- Purpose: the lever of a small ornamental pump. Lifting its long end lowers a rod; let go, it must fall back by its own weight.
- Datum: centre of the fulcrum screw (M5), handle hanging; x toward the pump's axis, z up.
- Fulcrum: the screw crosses a fixed fork with a 6 mm gap and 5 mm cheeks.
- Stop when hanging: the cheeks' heels, radius 1.5 centred at (−5.3, −5.5).
- Stop after a 40° lift: the floor between the cheeks, 7.8 mm below the screw's centre and falling 15° toward the axis.
- Rod: 21 g, 5 mm wire, hooked on a second M5 × 16 countersunk screw at (27, 37.5). The hook wraps the screw's outer, upper side and turns 25° in use.
- Load: 50 N at the grip, 113 mm below the fulcrum, against either stop.
- Room: 75 mm above the fulcrum; the table is 165 mm below. Fingers pass between grip and barrel.
- Damp porch air. Yearly need: 5,000.

Weight has to bring this lever back, so it is grey iron, sand cast lying flat without a core.

The S-shaped bar is 12 mm thick and 10.5 to 12.5 mm wide. A 2.2 mm flute in each side opens toward its mould half. At 50 N the bar bends with 5650 N·mm, which stays under 30 MPa.

A 5 mm lug fits the 6 mm fork with room for sand and paint, and turns on the screw in a 5.1 mm hole. Behind it the bar's inner edge carries a 10.5 mm thick pad, wider than the gap, so it lands on the heels of both cheeks. The lug's nose is the upper stop.

The head is a 16 mm block, cast solid and slotted 6 mm wide by one plunge of a 63 mm saw. The rod screw's hole, drawn plain at 5 mm, is drilled 4.2 mm and tapped M5 through both cheeks in one pass, so that the screw holds without a nut and cannot draw the slot shut. The arc of the saw forms a floor 8.1 mm behind the rod screw, which keeps the hook's bend against the screw. The floor lies back 25° so that the hook can turn without wedging.

The part in FreeCAD (millimetres):

```python
"""Handle."""

from math import asin, atan2, cos, degrees, radians, sin, sqrt, tan
import FreeCAD as App
import Part
from FreeCAD import Vector

DRAFT = 2
EDGE_R = 1
BLEND_R = 6
SLOT_W = 6
BAR = [(14.5, 41.5, 11.5), (4.5, 43.5, 12.5), (-8.5, 35.5, 12.5), (-15, 18, 12), (-12.5, -8.5, 12), (-10.5, -39, 11),
       (-15.5, -66, 10.5), (-28.5, -91, 10.5), (-32, -113, 11.5), (-26.5, -130, 11.5), (-17.5, -140, 11)]  # x, z, width
BAR_T, FLUTE_DEPTH, RIM_W = 12, 2.2, 1.8
ROD_PIN = Vector(27, 37.5, 0)
HEAD_T, HEAD_L, HEAD_ROOT_W, HEAD_SLOPE, RAMP_L = 16, 18, 13.5, 21, 5
NOSE_R, NOSE_BACK = 7.8, 1.5  # the nose's centre lies behind the rod screw
LUG = [((-9, -6.5), 0), ((-9, 7.5), 0), ((5.5, 7), 5), ((12, -3.2), 1.5), ((0, -6), 6)]  # corner, radius
LUG_T = 5  # as cast, with 1 of side play for sand and paint
PAD_T, PAD_FACING = 10.5, 186  # the swelling of the bar under the lug
PAD = [(7.2, 10.5), (10, 16)]  # depth behind the fulcrum, half length
SCREW_D = 5
SINK_D = 7.5
PIVOT_D = 5.1  # in the lug, which turns on the screw
WIRE_D = 5
HOOK_PLAY, FLOOR_PLAY = 0.1, 0.5  # the first bend wraps the screw, and the floor of the head's slot keeps it there
HOOK_R = (SCREW_D + WIRE_D) / 2 + HOOK_PLAY
HEAD_SLOT_DEPTH = HOOK_R + WIRE_D / 2 + FLOOR_PLAY
DISC_D, FLOOR_TILT = 63, 25  # the floor is the saw's arc, and lies back so that the hook cannot wedge against the screw

ORIGIN = Vector(0, 0, 0)
Y_AXIS = Vector(0, 1, 0)


def polar(length, angle):
    return Vector(length * cos(radians(angle)), length * sin(radians(angle)), 0)


def rise(run):
    return run * tan(radians(DRAFT))


def closed_wire(parts):
    """An outline of arcs (three points) and corners (one point), joined by lines."""
    edges = []
    for part, following in zip(parts, parts[1:] + parts[:1]):
        if len(part) == 3:
            edges.append(Part.Arc(*part).toShape())
        if (following[0] - part[-1]).Length > 1e-6:
            edges.append(Part.LineSegment(part[-1], following[0]).toShape())
    return Part.Wire(edges)


def corner_arc(before, at, after, radius):
    """Start, middle and end of the arc that rounds a corner between two lines."""
    back, ahead = (before - at).normalize(), (after - at).normalize()
    half_angle = back.getAngle(ahead) / 2
    inward = (back + ahead).normalize()
    reach = radius / tan(half_angle)
    return at + back * reach, at + inward * (radius / sin(half_angle) - radius), at + ahead * reach


def rounded(corners):
    """A side view from its corners, clockwise, each with its radius."""
    points = [Vector(x, y, 0) for (x, y), _ in corners[::-1]]
    radii = [radius for _, radius in corners[::-1]]
    parts = []
    for k, radius in enumerate(radii):
        if radius:
            parts.append(corner_arc(points[k - 1], points[k], points[(k + 1) % len(points)], radius))
        else:
            parts.append((points[k],))
    return closed_wire(parts)


def drafted(outline, depth):
    """The near half of a casting, from its side view at the parting plane."""
    top = outline.makeOffset2D(-rise(depth), 2).Wires[0]  # 2: sharp corners
    top.translate(Vector(0, 0, depth))
    half = Part.makeLoft([outline, top], True)
    return half.rotated(ORIGIN, Vector(1, 0, 0), 90)


def near_face(half):
    return min(half.Faces, key=lambda f: f.CenterOfMass.y)


def with_mirror(half):
    return half.fuse(half.mirror(ORIGIN, Y_AXIS))


def bar_section(width):
    """Across the bar: a flute in each side, between two rounded rims."""
    rim, high = width / 2 - rise(BAR_T), BAR_T / 2
    side = Vector(width / 2, 0, 0)
    rim_arc = corner_arc(side, Vector(rim, high, 0), Vector(0, high, 0), EDGE_R)

    # the edge between rim and flute is rounded by an arc that touches both
    flute_r = ((rim - RIM_W) ** 2 + FLUTE_DEPTH ** 2) / (2 * FLUTE_DEPTH)
    flute_centre = Vector(0, high - FLUTE_DEPTH + flute_r, 0)
    y = high - EDGE_R
    centre = Vector(sqrt((flute_r + EDGE_R) ** 2 - (flute_centre.y - y) ** 2), y, 0)
    up, to_flute = Vector(0, 1, 0), (flute_centre - centre).normalize()
    edge_arc = tuple(centre + way * EDGE_R for way in (up, (up + to_flute).normalize(), to_flute))

    end = edge_arc[-1]
    flute = (end, Vector(0, high - FLUTE_DEPTH, 0), Vector(-end.x, end.y, 0))
    left = [tuple(Vector(-p.x, p.y, 0) for p in arc[::-1]) for arc in (edge_arc, rim_arc)]
    upper = [(side,), rim_arc, edge_arc, flute] + left
    lower = [tuple(Vector(-p.x, -p.y, 0) for p in part) for part in upper]
    return closed_wire(upper + lower)


def bar(count=32):
    """The S of the handle, with a round tip."""
    rows = Part.BSplineCurve()
    rows.interpolate([Vector(x, width, z) for x, z, width in BAR])  # y carries the width
    length = rows.length()
    sections = []
    for k in range(count + 1):
        at, way = rows.getD1(rows.parameterAtDistance(length * k / count, rows.FirstParameter))
        across = App.Placement(Vector(at.x, 0, at.z), App.Rotation(Y_AXIS, degrees(atan2(way.x, way.z))))
        section = bar_section(at.y)
        placed = section.copy()
        placed.Placement = across
        sections.append(placed)
    half = Part.Face(section).common(Part.makeBox(BAR_T, 2 * BAR_T, 2, Vector(0, -BAR_T, -1))).Faces[0]
    tip = half.revolve(ORIGIN, Vector(0, -1, 0), 180)
    tip.Placement = across
    return Part.makeLoft(sections, True, False, False, 8).fuse(tip)


def head():
    lean = degrees(asin((NOSE_R - HEAD_ROOT_W / 2) / HEAD_L))
    low, high = polar(NOSE_R, -90 - lean), polar(NOSE_R, 90 + lean)
    outline = closed_wire([
        (low, Vector(NOSE_R, 0, 0), high),
        (Vector(-HEAD_L, HEAD_ROOT_W / 2, 0),),
        (Vector(-HEAD_L, -HEAD_ROOT_W / 2, 0),),
    ])
    centre = ROD_PIN - polar(NOSE_BACK, -HEAD_SLOPE)
    half = drafted(outline, HEAD_T / 2)
    root = min(near_face(half).Edges, key=lambda e: e.CenterOfMass.x)
    half = half.makeChamfer(RAMP_L, [root])
    half = half.makeFillet(EDGE_R, [e for e in half.Edges if e.BoundBox.YMax < -1])
    whole = with_mirror(half).rotated(ORIGIN, Y_AXIS, HEAD_SLOPE)
    return whole.translated(Vector(centre.x, 0, centre.y))


def lug():
    """The tongue that lies in the fork, on its pad."""
    (near, near_half), (far, far_half) = PAD
    outline = rounded([((near, near_half), BLEND_R), ((far, far_half), 0),
                       ((far, -far_half), 0), ((near, -near_half), BLEND_R)])
    pad = drafted(outline, PAD_T / 2)
    pad = pad.makeFillet(EDGE_R / 2, near_face(pad).Edges)
    pad = pad.rotated(ORIGIN, Vector(0, -1, 0), PAD_FACING)
    return with_mirror(pad.fuse(drafted(rounded(LUG), LUG_T / 2)))


def handle_blank():
    """The handle, as it is cast."""
    return bar().multiFuse([head(), lug()])


disc = ROD_PIN + polar(DISC_D / 2 - HEAD_SLOT_DEPTH, FLOOR_TILT)
slot = Part.makeCylinder(DISC_D / 2, SLOT_W, Vector(disc.x, -SLOT_W / 2, disc.y), Y_AXIS)

screw_at = Vector(ROD_PIN.x, -HEAD_T / 2, ROD_PIN.y)
screw_hole = Part.makeCylinder(SCREW_D / 2, HEAD_T, screw_at, Y_AXIS)
sink = Part.makeCone(SINK_D / 2, 0, SINK_D / 2, screw_at, Y_AXIS)  # 90 degrees
pivot_hole = Part.makeCylinder(PIVOT_D / 2, LUG_T, Vector(0, -LUG_T / 2, 0), Y_AXIS)

handle = handle_blank().cut(slot).cut(screw_hole.fuse(sink)).cut(pivot_hole)

result = handle
Part.show(result)
```
